The front cross beam of a ride-on mower is a square steel tube, open at both ends. We need the part that closes an end.

- Beam: 80 × 80 mm, 4 mm wall, outside corner radius 8 mm, cut square. It is welded into the frame and powder coated afterwards.
- A caster arm is welded to the beam's front face, and its outer edge comes right to the beam's end. It brings wheel shocks of about 3 kN, up to 390 mm out along the arm, so the end must keep its square shape.
- Nothing may stand outside the beam's 80 × 80 mm outline, or the arm's weld is in the way.
- The beam has its own drain hole. This end must keep out water and clippings.
- 40 a year.

The end has to be sealed and kept square, and a flat plate welded all round does both. It is laser cut from 3 mm S235, which welds readily to the beam and is coated with it.

I make it 76 × 76 mm, 2 mm inside the beam's outline on every side. Its edge then lies over the middle of the 4 mm wall, and the other half of the wall is a ledge for the fillet weld. A full 80 mm plate would leave no ledge, and its weld would stand outside the beam, against the caster arm. The 6 mm corner radius follows the tube's 8 mm corner at the same distance, so the ledge stays even all the way round.

The plate works in its own plane when the arm tries to push the square out of shape, and 3 mm is stiff in that direction. It needs no holes, because the beam drains elsewhere.

The model, in CadQuery:

```python
"""Beam cap."""

import cadquery as cq

BEAM = 80

result = cq.Workplane("XY").rect(BEAM - 4, BEAM - 4).extrude(3).edges("|Z").fillet(6)
```
